The squeezed handle of locking pliers links three moving pieces, given here as (x, z) in mm from its pivot on the jaw, with z toward the jaw tips and x toward the other handle. At (0, 0) the jaw's 6.9 mm thick corner turns on a rivet with a 7.3 mm shank and 6.5 mm tail. At (15.5, -26) a 5 mm thick link turns on one with a 5.8 mm shank and 5 mm tail. Both tails are given as set; they go in 0.1 mm thinner. The link needs a stop when it has swung 45° open. At (17, -85) an 11.6 mm wide release lever rocks on a 3 mm pin; its arm needs a floor to rest on, at x = 9.85 and up to 32 mm ahead of the pin, and its 15 mm wide paddle needs a stop. The first two pivots are pressed toward each other with 7.2 kN, and the hand adds 250 N. The other handle's back is at x = 63, and the palm can span 65 mm. We make 200,000 a year, for damp workshops.

Three neighbours of different thickness ask for three widths, and a pressed channel gives them in one piece. It is 2 mm 16MnCr5, open toward the other handle, so the palm meets a smooth back.

- The ears are 7.5 mm apart inside for the jaw, the waist 5.4 mm for the link, and the grip 12 mm for the lever.
- The floor ends 13.5 mm behind the jaw pivot, which leaves a fork for the jaw's corner. The fork's own corners have a 2 mm radius.
- Farther back, the floor stops the link at 45° and carries the lever's arm. The paddle, wider than the 12 mm opening, stops on the edges of the walls.
- The back lies near x = 5 at the palm, so the hand spans about 58 mm.

At the link's rivet each wall takes 3.6 kN: 3,600/(5 × 2) = 360 MPa of bearing, which calls for hardened steel. Holes are drilled in line after pressing; then the handle is case-hardened, tumbled and nickel plated.

The part in FreeCAD (millimetres):

```python
"""Moving handle, built about its pivot on the jaw.

B, C and R count from the jaw's own pivot on the other handle, so C - B and R - B are places on this part.
"""

import math

import FreeCAD as App
import Part
from FreeCAD import Vector

ORIGIN = Vector(0, 0, 0)
B = Vector(-47, 0, -0.5)  # handle pivot
C = Vector(-31.5, 0, -26.5)  # link's pivot, 1.1 past the line from B to the link's far end when locked
R = Vector(-30, 0, -85.5)  # release pivot
PIVOT_D, TOGGLE_D, PIN_D, PIVOT_PLAY = 7.5, 6, 3.2, 0.2  # reamed holes of the jaw at B, of the link at C, of this part and the lever at R; play of the rivets and the pin in them
PIVOT_TAIL_D, TOGGLE_TAIL_D = 6.5, 5  # smaller holes in the far walls, which lie on the rivets' shoulders
RIVET_PLAY = 0.1  # of a rivet in either wall before it is set, with room for the nickel on both
SHEET = 2
HEAD_W = 11.5
WAIST_W = 9.4
GRIP_W = 16
MOVING_R, MOVING_MOUTH, STEP_Z, FORK_Z, TAIL_Z = 4.5, 35, -10.5, -13.5, -146.5
FORK_R = 2  # in the corners between the ears
MOVING_BACK = [(-14, 22, 0), (-14, -5, 6), (-5.5, -13.5, 6), (8.5, -50.5, 57), (5, -108.5, 300), (10, -160, 0)]
MOVING_PLAN = [(HEAD_W / 2, 25, 0), (HEAD_W / 2, STEP_Z, 6), (WAIST_W / 2, FORK_Z, 6), (WAIST_W / 2, -34.5, 30), (GRIP_W / 2, -52, 30), (GRIP_W / 2, -165, 0)]
MOVING_EDGE = [(-5, -8.5, 3), (-10, 0, 8), (-4, 9.5, 8), (6.5, 7.5, 8), (27.5, -31, 39), (22, -72.5, 74), (21.5, -92.5, 74), (12.5, -121, 60), (12, -140, 15),
               (10, -150, 0), (-12, -150, 0), (-12, FORK_Z, 0), (-5, FORK_Z, 0)]


def shrunk(corners, inset):
    """An outline moved inwards by inset; round corners keep their centres, and sharp ones stay sharp."""
    points = [Vector(x, y, 0) for x, y, _ in corners]
    area = sum(points[i - 1].cross(p).z for i, p in enumerate(points))
    step = math.copysign(inset, area)  # to the left of the outline's run
    moved = []
    for i, (_, _, r) in enumerate(corners):
        p = points[i]
        a = (p - points[i - 1]).normalize()
        b = (points[(i + 1) % len(points)] - p).normalize()
        q = p + Vector(0, 0, 1).cross(a + b) * (step / (1 + a.dot(b)))
        moved.append((q.x, q.y, r - math.copysign(1, a.cross(b).z) * step if r else 0))
    return moved


def prism(corners, reach, plane="XZ", inset=0):
    """An outline with rounded corners (x, y, radius), extruded by reach to both sides of the plane."""
    if inset:
        corners = shrunk(corners, inset)
    if plane == "XZ":
        points = [Vector(x, -reach, y) for x, y, _ in corners]
        depth = Vector(0, 2 * reach, 0)
    else:
        points = [Vector(-reach, x, y) for x, y, _ in corners]
        depth = Vector(2 * reach, 0, 0)
    bends = []
    for i, (_, _, r) in enumerate(corners):
        p = points[i]
        u = (points[i - 1] - p).normalize()
        v = (points[(i + 1) % len(points)] - p).normalize()
        half = u.getAngle(v) / 2
        start = p + u * (r / math.tan(half))
        middle = p + (u + v).normalize() * (r / math.sin(half) - r)
        end = p + v * (r / math.tan(half))
        bends.append((start, middle, end))
    edges = []
    for i, (start, middle, end) in enumerate(bends):
        edges.append(Part.LineSegment(bends[i - 1][2], start).toShape())
        if corners[i][2]:
            edges.append(Part.Arc(start, middle, end).toShape())
    return Part.Face(Part.Wire(edges)).extrude(depth)


def mirrored(half):
    return [*half, *((-y, z, r) for y, z, r in half[::-1])]


def bore(body, at, d):
    """Cuts a hole right across the tool."""
    return body.cut(Part.makeCylinder(d / 2, 40, at + Vector(0, -20, 0), Vector(0, 1, 0)))


def rivet_holes(body, at, d, tail_d):
    """A rivet's shank slips through the near wall, and its set tail fills the far one; d is the hole that runs on it."""
    shank = Part.makeCylinder((d - PIVOT_PLAY + RIVET_PLAY) / 2, 20, at, Vector(0, -1, 0))
    return bore(body, at, tail_d).cut(shank)


def trough(back, plan, radius, mouth, inset=0):
    """The solid that a pressed channel wraps; mouth is the x of its open side."""
    ends = [(mouth, z, 0) for _, z, _ in (back[-1], back[0])]
    body = prism(back + ends, 20, inset=inset).common(prism(mirrored(plan), 60, "YZ", inset))
    edges = [
        e for e in body.Edges
        if abs(e.Vertexes[0].Point.z - e.Vertexes[-1].Point.z) > 0.01 and abs(e.CenterOfMass.x - mouth) > inset + 0.01
    ]
    return body.makeFillet(radius - inset, edges)


def trim(body, edge, width, top, tail):
    """Trims a channel to its side outline, and rounds its tail."""
    ends = mirrored([(width / 2 + 1, top, 0), (width / 2 + 1, tail, width / 2)])
    return body.common(prism(edge, 20)).common(prism(ends, 40, "YZ"))


def moving_trough(inset=0):
    return trough(MOVING_BACK, MOVING_PLAN, MOVING_R, MOVING_MOUTH, inset)


part = moving_trough().cut(moving_trough(SHEET))
part = trim(part, MOVING_EDGE, GRIP_W, 20, TAIL_Z)
fork_w = WAIST_W - 2 * SHEET - 0.2
fork = Part.makeBox(20, fork_w, 10, Vector(-10, -fork_w / 2, FORK_Z))
fork = fork.makeFillet(FORK_R, [e for e in fork.Edges if e.BoundBox.XLength > 1])
part = part.cut(fork)
part = rivet_holes(part, ORIGIN, PIVOT_D, PIVOT_TAIL_D)
part = rivet_holes(part, C - B, TOGGLE_D, TOGGLE_TAIL_D)
part = bore(part, R - B, PIN_D)

result = part.removeSplitter()
Part.show(result)
```
